- The part has two uses on a rocking axle. Four of them keep the ends of two coil springs in place; two hold lifting eyes.
- Spring: 40 mm inside, 50 mm outside. It stands between two flat steel faces 115 mm apart, which close to 89 mm at full rock, with a seat on each.
- Lifting eye: M12, thread 20.5 mm long, under a collar of 30 mm that needs full support.
- Crane load on an eye: up to 2 kN at 45°, acting 41 mm above its collar's seat.
- Base for the eyes and the lower spring ends: the top of a hollow steel bar 60 mm wide, with corners rounded to 6 mm.
- Wet concrete and rain.
- 1,200 a year over both uses.

One turned piece can do both jobs if the spring sets its diameter and the eye sets its height.

At 38 mm it leaves 1 mm all round inside the spring. It also leaves 5 mm each side on the bar's 48 mm flat, enough for a weld round an eye's seat. Round a spring's seat the weld must be dressed, so that the end coil sits flat.

At 24 mm high it takes all 20.5 mm of the eye's thread. Two facing seats still stand about 40 mm apart when the axle is fully rocked. The top edge has a 3 mm chamfer, which leads the spring on and leaves a 32 mm flat under the 30 mm collar.

The M12 thread goes right through, so it can be drilled and tapped from one end and the piece parted off the bar. The spring seats simply don't use it.

S355 welds readily and holds the crane's pull in the thread.

The model, in build123d:

```python
"""Spring seat. Centres an axle spring; two more on the upper bar are the nuts of the front lifting eyes"""

from build123d import *

SEAT_D = 38
SEAT_H = 24


def half_section(*corners):
    """Half the section of a round piece about z, from corners (diameter, z) or (diameter, z, chamfer)."""
    spots, points = [Vector(c[0] / 2, c[1]) for c in corners], []
    for k, (corner, spot) in enumerate(zip(corners, spots)):
        beside = (spots[k - 1], spots[(k + 1) % len(spots)])
        points += [spot + (other - spot).normalized() * corner[2] for other in beside] if len(corner) > 2 else [spot]
    with BuildSketch(Plane.XZ) as section:
        Polygon(*points, align=None)
    return section.sketch


with BuildPart() as seat:
    revolve(half_section((12, 0), (SEAT_D, 0, 0.5), (SEAT_D, SEAT_H, 3), (12, SEAT_H)), Axis.Z)  # M12

result = seat.part
```
